- Closes each end of a sheet lifter's main beam and holds the end stop for its sliding arms.
- The beam is square steel tube, 60 x 60 x 4 mm, with 6 mm corners.
- Sleeves with 61 mm bores are pushed on over the finished end, so nothing may stand outside the beam's 60 mm outline.
- Afterwards an M10 stud is screwed in on the beam's axis. It draws a stop plate against the end.
- Load: an arm slid hard against the stop by hand; allow 1 kN along the axis.
- Indoors, powder coated. Two per lifter, 600 a year.

The thread decides the thickness. A 10 mm plate gives the M10 stud a full diameter of engagement; a 3 mm sheet would hold only two turns. At 1 kN the thread is hardly loaded.

The cap is laser cut from S235, which welds readily to the beam, as a 56 mm square with 4 mm corners. It therefore stands back 2 mm from the tube's outside all round, half the wall. That step makes a corner for the weld, which can then be dressed flush so that the sleeves pass with 0.5 mm a side. A 60 mm cap would leave no such corner, and its weld would stand outside the beam.

The hole is tapped after welding, so that heat can't distort the thread. It goes right through.

The part in OpenSCAD (millimetres):

```openscad
// Beam cap.

$fn = 96;

BEAM = 60;
BEAM_TUBE = [BEAM, BEAM, 4, 6];
LUG = 10;
CAP = 3;
END_STUD = 10;
eps = 0.01;

// Stands back from the tube's outside by half a wall, which leaves a corner for the weld.
module tube_cap(tube, thickness = CAP) {
    width = tube[0];
    height = tube[1];
    wall = tube[2];
    corner = tube[3];
    linear_extrude(thickness)
        offset(r = corner - wall / 2)
            square([width - 2 * corner, height - 2 * corner], center = true);
}

// Tapped for the end stud. Its weld is dressed flush, so that the sleeves pass
difference() {
    tube_cap(BEAM_TUBE, LUG);
    translate([0, 0, -eps])
        cylinder(h = LUG + 2 * eps, r = END_STUD / 2);
}
```
